In an oil mist collector, air rises through a washable filter panel that slides in from the front. Design the deck it rests on, 300 a year. The cabinet is 480.6 mm wide and 454.6 deep inside; take its middle and the panel's underside as datum. The panel is 419 mm wide, 394 deep and 48 high with an 18 mm solid rim, and must come to rest with its middle 19 mm ahead of the datum. Two separate guides, welded onto the deck, keep it within 1 mm of the middle sideways. The door sill lies 2 mm below the panel's underside, and oil running off the door crosses it. Three tubes drip oil 189 mm behind the middle, at 0 and 130 mm to either side. All this oil must reach the sump underneath. The deck is joined oil-tight to the cabinet's sides, back and front.

The deck has to hold the panel, stop it and lead away oil from front and back. One laser-cut and bent sheet of 1.2 mm galvanised DX51D does all three, and is welded in and powder coated.

The window is 383 × 358 mm, the panel less its rims, so the rim rests on 18 mm of sheet at the sides and back, except where the tabs are cut out, and on 10 mm at the front. Two tabs, 40 mm wide and 12 high, are folded up from the window's rear border. Their front faces stand 178 mm behind the middle, where the panel's back must stop.

Behind them, four 12 mm holes take the tubes' oil. At the front the sheet folds down at 45 degrees across the last 19 mm and meets the cabinet's front about 16 mm under the sill. This gutter is 420 mm long, which leaves 30 mm open to the sump at each end. Sides and back fold down 20 mm as weld flanges and stiffeners.

CAD program (OpenSCAD, mm):

```openscad
// Prefilter deck. Its front falls into a gutter under the sill, which is open to the sump at both ends; two tabs stop the prefilter.
// The origin is the cabinet's middle at the sheet's underside, 1.2 mm below the panel's underside; y points to the door.

$fn = 96;

T = 1.2;
SIDES = [-1, 1];
WIDTH = 483;
DEPTH = 457;
IN_W = WIDTH - 2 * T;
IN_D = DEPTH - 2 * T;
CORNER = 6;
DECK_RIM = 20;
PREFILTER = [419, 394, 48];
PREFILTER_Y = 19;
PREFILTER_RIM = 18;
GUTTER_W = 19;
GUTTER_L = 420;
BACK_STOP = [40, 12];
DECK_DRAIN = 12;
DECK_DRAIN_Y = -208;
FILTER_PITCH = 130;
eps = 0.01;

x = IN_W / 2 - 2 * T;
back = 2 * T - IN_D / 2;
front = IN_D / 2 - GUTTER_W;
tabs = [for (s = SIDES) [s * FILTER_PITCH / 2, PREFILTER_Y - PREFILTER[1] / 2 - 2 * T]];

// Section of a flange that folds up, with an inner bend radius of t.
module flange_profile(height, t, angle) {
    steps = ceil($fn * angle / 360);
    leg = (height - 2 * t) * [cos(angle), sin(angle)];
    outer = [for (i = [0:steps]) let (a = angle * i / steps) [2 * t * sin(a), 2 * t - 2 * t * cos(a)]];
    inner = [for (i = [steps:-1:0]) let (a = angle * i / steps) [t * sin(a), 2 * t - t * cos(a)]];
    polygon(concat(
        [[-eps, 0]], outer,
        [outer[steps] + leg, inner[0] + leg],
        inner, [[-eps, t]]
    ));
}

// A flange that starts at the middle of a sheet's edge; a negative angle folds it down.
module flange(edge, toward, length, height, t, angle = 90) {
    translate(edge)
        rotate([0, 0, toward])
            rotate([90, 0, 0])
                linear_extrude(length, center = true)
                    if (angle > 0)
                        flange_profile(height, t, angle);
                    else
                        translate([0, t])
                            mirror([0, 1])
                                flange_profile(height, t, -angle);
}

module deck() {
    difference() {
        translate([-x, back])
            square([2 * x, front - back]);
        translate([0, PREFILTER_Y])
            offset(r = CORNER)
                square([
                    PREFILTER[0] - 2 * PREFILTER_RIM - 2 * CORNER,
                    PREFILTER[1] - 2 * PREFILTER_RIM - 2 * CORNER
                ], center = true);
        for (tab = tabs)
            translate(tab) {
                translate([-BACK_STOP[0] / 2 - 2 * T, 0])
                    square([BACK_STOP[0] + 4 * T, 2 * PREFILTER_RIM]);
                // bend reliefs
                for (s = SIDES)
                    translate([s * (BACK_STOP[0] / 2 + T), 0])
                        square(2 * T, center = true);
            }
        for (i = [-1.5:1:1.5])
            translate([i * FILTER_PITCH, DECK_DRAIN_Y])
                circle(DECK_DRAIN / 2);
    }
}

union() {
    linear_extrude(T)
        deck();
    for (s = SIDES)
        flange([s * x, (front + back) / 2], 90 - 90 * s, front - back, DECK_RIM, T, -90);
    for (tab = tabs)
        flange(tab, 90, BACK_STOP[0], BACK_STOP[1], T);
    flange([0, back], -90, 2 * x, DECK_RIM, T, -90);
    flange([0, front], 90, GUTTER_L, GUTTER_W / cos(45), T, -45);
}
```
